On a drone's landing gear, a crossbar ties the two front legs together. This piece joins one end of it to a leg, and the same piece must fit left and right.

Measure from the point where the two axes cross. The leg is a 32 mm tube that runs straight through. The crossbar leaves it at 76.9° to the leg's upper part. The bar is a 25 mm tube with a 22 mm bore, and its end stops 26 mm from the leg's axis. Two M5 bolts are already drilled for, both square to the plane of the two tubes: one through the leg 33 mm below the crossing, one through the bar 46 mm from the leg's axis.

The full drone weighs 175 kg and stands on four feet. A hard landing at twice its weight puts 860 N on each. The legs splay by 13.3°, and the skid lies 612 mm below the leg's upper joint, the bar 226 mm. So with the feet sliding on mud, the splayed leg pulls or pushes along the bar with 550 N. Mud, stones, fertilizer and sun are normal. The yearly need is 40,000.

The 550 N along the bar makes about 4 MPa in the spigot's 135 mm² and 5 MPa under its bolt, so metal isn't needed. I mould the tee in a black, UV-stabilized PA6-GF30, which stands the sun and which fertilizer doesn't corrode.

A sleeve 84 mm long and 39 mm across goes round the leg. Two cores form its bore and meet in the middle, so it is 32.2 mm there and opens to 33.2 mm at the ends. The length gives the bolt at -33 mm a full wall round it.

The bar slides over a spigot of 21.8 mm, 36 mm long, and butts on a 26 mm collar. A solid spigot would sink and warp as it cooled, so it is cored to a 3.2 mm web with ribs, and a boss round the bolt. Gussets 3.4 mm thick run from the sleeve to the collar, above and below, since the corner is where the leg's movement bends the piece. The shape is symmetrical about the plane of the tubes, so it turns over for the other leg.

The model, in CadQuery:

```python
"""Front tee."""

import math
import cadquery as cq

LEG_SPLAY = 13.3
LEG_D = 32
FRONT_RAKE = 80.5
BAR_D, BAR_WALL, BAR_GAP, BAR_SPIGOT = 25, 1.5, 26, 36


def tan(degrees):
    return math.tan(math.radians(degrees))


CLEAR = 5.5  # for M5

TEE_L, TEE_BOLT = 84, -33
BAR_SCREW = BAR_GAP + 20
TEE_R, BAR_SPIGOT_R = LEG_D / 2 + 3.5, BAR_D / 2 - BAR_WALL - 0.1
# the crossbar's way, outward, from x up the leg
TEE_OUTWARD = 90 + math.degrees(math.asin(math.sin(math.radians(LEG_SPLAY)) * math.sin(math.radians(FRONT_RAKE))))


def make_leg_tee():
    """A sleeve on the leg, with a ribbed spigot that goes into the crossbar. The origin is where the two axes cross; x runs up the leg, and z is square to both tubes."""
    bore, r, tip, web = LEG_D / 2 + 0.1, BAR_SPIGOT_R, BAR_GAP + BAR_SPIGOT, 1.5

    sleeve = (
        cq.Workplane("YZ", origin=(-TEE_L / 2, 0, 0))
        .circle(TEE_R)
        .extrude(TEE_L)
        .edges("%CIRCLE")
        .fillet(1)
    )

    spigot = (
        cq.Workplane("XY")
        .polyline([
            (0, 0),
            (0, BAR_D / 2 + 0.5),
            (BAR_GAP, BAR_D / 2 + 0.5),
            (BAR_GAP, r),
            (tip - 1.5, r),
            (tip, 1),
            (tip, 0),
        ])
        .close()
        .revolve(360, (0, 0, 0), (1, 0, 0))
    )

    # pockets between the ribs, around the screw's boss
    down = cq.Vector(0, 0, -1)
    screw = cq.Vector(BAR_SCREW, 0, 0)
    boss = cq.Workplane(obj=cq.Solid.makeCone(11.4 / 2, 11.4 / 2 - 15 * tan(1), 15, screw, down))
    screw_hole = cq.Workplane(obj=cq.Solid.makeCone(CLEAR / 2, CLEAR / 2 + 14 * tan(0.6), 14, screw, down))
    for x0, x1 in ((19.5, BAR_SCREW - 1.5), (BAR_SCREW + 1.5, tip + 2)):
        pockets = (
            cq.Workplane("XY", origin=(0, 0, -14))
            .pushPoints([((x0 + x1) / 2, s * (web + 18) / 2) for s in (1, -1)])
            .rect(x1 - x0, 18 - web)
            .extrude(14 - (web + 0.1), taper=2)
            .cut(boss)
        )
        spigot = spigot.cut(pockets).cut(pockets.mirror("XY"))
    spigot = spigot.cut(screw_hole).cut(screw_hole.mirror("XY"))

    gusset = (
        cq.Workplane("XY")
        .polyline([(8, -34), (BAR_GAP - 0.5, -15), (BAR_GAP - 0.5, 15), (8, 34)])
        .close()
        .extrude(1.7, taper=math.degrees(math.atan(0.1 / 1.7)))
    )
    spigot = spigot.union(gusset).union(gusset.mirror("XY"))

    leg_bore = (
        cq.Workplane("XY")
        .polyline([
            (-TEE_L / 2, 0),
            (-TEE_L / 2, bore + 0.5),
            (0, bore),
            (TEE_L / 2, bore + 0.5),
            (TEE_L / 2, 0),
        ])
        .close()
        .revolve(360, (0, 0, 0), (1, 0, 0))
    )
    bolt_hole = (
        cq.Workplane("XY", origin=(TEE_BOLT, 0, -TEE_R - 1))
        .circle(CLEAR / 2)
        .extrude(2 * TEE_R + 2)
    )

    return (
        sleeve
        .union(spigot.rotate((0, 0, 0), (0, 0, 1), TEE_OUTWARD + 180))
        .cut(leg_bore)
        .cut(bolt_hole)
    )


result = make_leg_tee()
```
